- Turns air pressure on a vane into a quarter turn and drives a gripper head.
- Datum: the chamber's front wall, on the axis; positions run rearward.
- Chamber: 45 bore, 23 long, up to 1.0 MPa. Rubber will be moulded over the blade and the hub's ends to seal it. A fixed barrier's rubber seal rubs on a 14 mm hub.
- Bearings: 8 bore, 5 wide, inner sides at −6.5 and 29.5. They must keep the vane central.
- O-rings: 10 bore, 1.5 cord, at −2.5 and 25.5, in 10.2 holes.
- Output: a hardened slider, −18.8 to −15.4, with a hole 6.0 across flats and 8.8 long, the long way in line with the blade. It must be found blind at assembly.
- Rear: a magnet lever from 35.3 to 43.3, bore 8.2 with a flat 3.4 from the axis on the blade's side, clamped by a screw through that flat.
- Torque: 5.3 N m; 357 N on the blade.
- 1,500 a year.

Blade and hub carry the whole torque, so I make them in one piece. The shaft is turned from C45 bar with a disc in its middle, and the disc is milled down to a single blade. That wastes metal but needs no joint.

The blade is 4 thick and 20.5 in radius, which leaves 2 mm to the chamber's wall for rubber. At 1.0 MPa its root sees 23 × 15.5² / 2 = 2,760 N mm, about 53 MPa over a 19.4 mm length. Root fillets of 5.2 lower that further.

Two shoulders stand 0.04 from the bearings' inner rings and keep the vane central. The 10 mm lands have 0.8 lead-ins for the O-rings.

The front flats are 5.9 across, parallel to the blade, with 0.8 lead-ins to find the slider. They are induction hardened because the slider works on them. Journals, shoulders and lands are ground in one holding. The hub is polished for the barrier's seal.

The part in build123d (millimetres):

```python
"""Vane shaft."""

from build123d import *

LEAD = 0.5  # lead-in chamfer
EDGE = 0.3  # broken edge
BODY_L = 59.5
LEVER_AT = 40
LEVER_PLAY = 0.1
STOPPER_H = 16.2
SLIDER_POCKET_DEPTH = 3.5
PLATE_T = 16
HOUSING_L = 31.5
HOUSING_AT = BODY_L + PLATE_T
REAR_SPIGOT_H = 2
HOUSING_END = HOUSING_L + REAR_SPIGOT_H
NOSE_L = 4
CHAMBER_L = 23
SHAFT_D = 8
SEAL_LAND_D = 10
SMALL_SEAT_OFF = 6.5
CASE_SEAT_DEPTH = 2.6
CASE_Z = HOUSING_END - CASE_SEAT_DEPTH
VANE_HUB_D = 14
VANE_AT, JOURNAL_D = HOUSING_AT - NOSE_L, SHAFT_D - 0.01  # g6: the air's load turns with the shaft, so only the outer rings are pressed
VANE_FLOAT = 0.04  # between each shoulder and its inner ring: the two shoulders keep the vane in the middle of its chamber
FRONT_SHOULDER, REAR_SHOULDER = VANE_FLOAT - SMALL_SEAT_OFF, CHAMBER_L + SMALL_SEAT_OFF - VANE_FLOAT
LAND_LEAD = 0.8  # leads each seal land into its O-ring
HUB_INSET, BLADE_R, BLADE_T, BLADE_INSET, BLADE_FILLET = 1, 20.5, 4, 1.8, 5.2
SHAFT_FLATS, SHAFT_FLATS_L, FLAT_LEAD = 6, 6.5, 0.8
SHAFT_FRONT = LEVER_AT + STOPPER_H - SLIDER_POCKET_DEPTH - FLAT_LEAD - VANE_AT  # the lead-in passes right through the slider
MAGNET_LEVER_AT, REAR_FLAT, REAR_FLAT_L = HOUSING_AT + CASE_Z + 0.4, 3.3, 7.5
SHAFT_BACK = MAGNET_LEVER_AT + REAR_FLAT_L - VANE_AT
FRONT_JOURNAL, REAR_JOURNAL = [
    [
        (JOURNAL_D / 2 - LEAD, end), (JOURNAL_D / 2, end + way * LEAD), (JOURNAL_D / 2, shoulder), (SEAL_LAND_D / 2 - EDGE, shoulder), (SEAL_LAND_D / 2, shoulder + way * LAND_LEAD),
        (SEAL_LAND_D / 2, wall + way * HUB_INSET), (VANE_HUB_D / 2, wall + way * HUB_INSET),
    ]
    for end, shoulder, wall, way in ((SHAFT_FRONT, FRONT_SHOULDER, 0, 1), (SHAFT_BACK, REAR_SHOULDER, CHAMBER_L, -1))
]
HANGING = (Align.CENTER, Align.CENTER, Align.MAX)


def section(points):
    """Half of a turned section, from (radius, height) corners."""
    with BuildSketch(Plane.XZ) as half:
        Polygon(*points, align=None)
    return half.sketch


def blade_outline():
    with BuildSketch() as outline:
        Rectangle(BLADE_R, BLADE_T, align=(Align.MIN, Align.CENTER))
        Circle(BLADE_R, mode=Mode.INTERSECT)
        Circle(VANE_HUB_D / 2)
        fillet([v for v in outline.vertices() if 0 < v.X < VANE_HUB_D and abs(v.Y) > 1], BLADE_FILLET)
    return outline.sketch


with BuildPart() as shaft:
    revolve(section([(0, SHAFT_FRONT), *FRONT_JOURNAL, *REAR_JOURNAL[::-1], (0, SHAFT_BACK)]), Axis.Z)
    extrude(Pos(Z=BLADE_INSET) * blade_outline(), CHAMBER_L - 2 * BLADE_INSET)
    with BuildSketch(Plane.YZ):
        with Locations(((SHAFT_FLATS - LEVER_PLAY) / 2, SHAFT_FRONT)):
            Polygon((-FLAT_LEAD, 0), (SHAFT_D, 0), (SHAFT_D, SHAFT_FLATS_L), (0, SHAFT_FLATS_L), (0, FLAT_LEAD), align=None)
        mirror(about=Plane.YZ)
    extrude(amount=SHAFT_D, both=True, mode=Mode.SUBTRACT)
    with Locations((REAR_FLAT + SHAFT_D / 2, 0, SHAFT_BACK)):
        Box(SHAFT_D, SHAFT_D, REAR_FLAT_L, align=HANGING, mode=Mode.SUBTRACT)

result = shaft.part
```
